A tilting column stands in a fork made of two upright side plates and a floor. Design the floor, which fixes the fork to a slotted frame. The year's need is 8.

Datum: the pivot axis, 35 mm above the frame, at the column's middle.
- The side plates' inner faces are 93.2 mm apart. They run from 45 mm in front of the pivot to 112 mm behind it and will be joined permanently to the floor.
- The frame's tie lies across, with slots 20 mm in front of and behind the pivot. Behind it, from 40 mm on, a beam runs rearward with slots 20 mm either side of the middle. All take M8.
- The column is 80 mm square and starts 50 mm above the pivot. Two cheeks on its sides, 40 to 45 mm from the middle, carry it down to the pivot and reach 16 mm below it when upright. It folds back by 76°, until the cheeks' shoulders, 48 mm up the column and 40 mm behind its axis, land on the floor. The floor's screw heads must clear it all the way.
- Loads at the frame: 390 N m sideways, 375 N m fore and aft.

The floor has to pass two large moments into slot nuts, and it has to weld to steel side plates. I cut it by laser from 8 mm S235, 157 × 93.2 mm, so that it fills the fork exactly. It is painted after welding.

Its top lies 27 mm below the pivot. An M8 button head stands 4.4 mm high, which leaves 22.6 mm against the cheeks' 16 mm when the column is upright. As it folds, the cheeks come lower than the heads but pass outside them: the outermost heads, 14 mm wide, end 39 mm from the middle, 1 mm short of the cheeks. The folded column's rear face stays over 3 mm above the heads on the beam. The welds inside the fork are left out where the cheeks land.

Six 9 mm holes spread the load over both frame members:
- two over the front slot, 20 mm either side of the middle;
- two over the tie's rear slot, at 32 mm either side;
- two over the beam, 92 mm behind the pivot, where they have the longest lever when the column is pushed forwards.

Sideways, I estimate 1.8 kN on the worst screw. The plate also bridges the joint between tie and beam.

The part in build123d (millimetres):

```python
"""Hinge base. The origin lies on the frame, 35 mm below the pivot axis; x runs rearward, y across and z up."""

from build123d import *

def grid(xs, ys):
    return [(x, y) for x in xs for y in ys]


def pair(a, middle=0):
    return (middle - a, middle + a)


CLEAR = {3: 3.4, 4: 4.5, 5: 5.5, 6: 6.6, 8: 9}
WASHER_T = 1.6
CELL = 40
FACE = 80
SLOTS = pair(CELL / 2)
STEEL_T = 5
HINGE_T = 8
SECTOR_R, SECTOR_FRONT = 112, 45
FORK_GAP = FACE + 2 * (STEEL_T + WASHER_T)
HINGE_TIE_HOLES = grid(SLOTS, SLOTS[:1]) + grid(pair(32), SLOTS[1:])  # the rear pair stands close to the side plates
HINGE_BEAM_HOLES = grid(SLOTS, [92])


def circles(points, d):
    with Locations(*points):
        Circle(d / 2, mode=Mode.SUBTRACT)


def panel(x0, x1, y0, y1, mode=Mode.ADD):
    with Locations(((x0 + x1) / 2, (y0 + y1) / 2)):
        Rectangle(abs(x1 - x0), abs(y1 - y0), mode=mode)


with BuildPart() as plate:
    with BuildSketch():
        panel(-SECTOR_FRONT, SECTOR_R, *pair(FORK_GAP / 2))
        circles([(y, x) for x, y in HINGE_TIE_HOLES + HINGE_BEAM_HOLES], CLEAR[8])
    extrude(amount=HINGE_T)

result = plate.part
```
